Cables rise through a hole in the floor of a robot's turning turret. Just above it they must be tied to something firm, so that movement below isn't passed on to the plugs above.

Measured from the hole's centre, on the floor's top face:
- The hole is 42 mm across and filled by a rubber grommet, flush with the floor.
- The bundle rises through the centre, 32 mm wide and 18 mm thick.
- One cable tie, 7.6 mm wide, goes round bundle and bracket, 18 to 30 mm above the floor. It must not slip off, nor slide more than 5 mm.
- Two M4 threads lie 32 mm to one side of the centre, 22 mm apart.
- A snagged cable may tug with 100 N at the tie.
- Dry, some dust.

Each machine has two such places: 1,200 brackets a year.

An angle of 2 mm mild steel, laser-cut, bent once and zinc plated, gives the bundle an upright to lean on and a foot for the screws.

The upright's face stands 9.5 mm from the hole's centre, so the 18 mm bundle has 0.5 mm to spare until the tie draws it in. It is 40 mm wide and 34 high. A notch in each edge, 4 mm deep and 12 high, leaves a 32 mm waist, as wide as the bundle. The 7.6 mm tie lies in the notches, between 18 and 30 mm above the floor, and can slide only 4.4 mm.

A 100 N tug at 24 mm bends the upright just above the 2 mm foot: 100 × 22 / (40 × 2² / 6) = 83 MPa, about a third of the steel's yield. The 33 mm foot points away from the bundle, so its two 4.5 mm holes are open to a key from above.

The model, in CadQuery:

```python
"""Tie bracket."""

import cadquery as cq

CLEARANCE = {3: 3.4, 4: 4.5, 5: 5.5, 6: 6.6, 8: 9, 10: 11, 12: 13.5, 14: 15.5}

TIE_T, TIE_WAIST, BUNDLE = 2, 32, (7, 9)  # the sheet, its width inside a tie; a bundle's half length between its round ends, and their radius
TIE_BRACKET, TIE_BRACKET_Y, TIE_Z = (40, 34, 33), -BUNDLE[1] - 0.5, 24  # width, height, foot
TIE_BRACKET_SCREWS = (4, [(x, -32) for x in (-11, 11)])  # size, spots
TIE_SLOT = (12, 4)


def make_tie_bracket():
    (width, height, foot), y, t = TIE_BRACKET, TIE_BRACKET_Y, TIE_T
    d, spots = TIE_BRACKET_SCREWS

    # the bent sheet
    bracket = (
        cq.Workplane("YZ")
        .polyline([(y, height), (y - t, height), (y - t, t), (y - foot, t), (y - foot, 0), (y, 0)])
        .close()
        .extrude(width / 2, both=True)
        .edges(cq.selectors.NearestToPointSelector((0, y - t, t)))
        .fillet(t)
        .edges(cq.selectors.NearestToPointSelector((0, y, 0)))
        .fillet(2 * t)
    )

    # the waist that holds the tie
    notches = (
        cq.Workplane("XZ")
        .pushPoints([(edge * (width - TIE_WAIST / 2), TIE_Z) for edge in (-1, 1)])
        .rect(2 * (width - TIE_WAIST), TIE_SLOT[0])
        .extrude(20)
        .edges("|Y")
        .fillet(1)
    )

    # the screw holes in the foot
    return (
        bracket.cut(notches)
        .copyWorkplane(cq.Workplane("XY", origin=(0, 0, t)))
        .pushPoints(spots)
        .hole(CLEARANCE[d], t)
    )


result = make_tie_bracket()
```
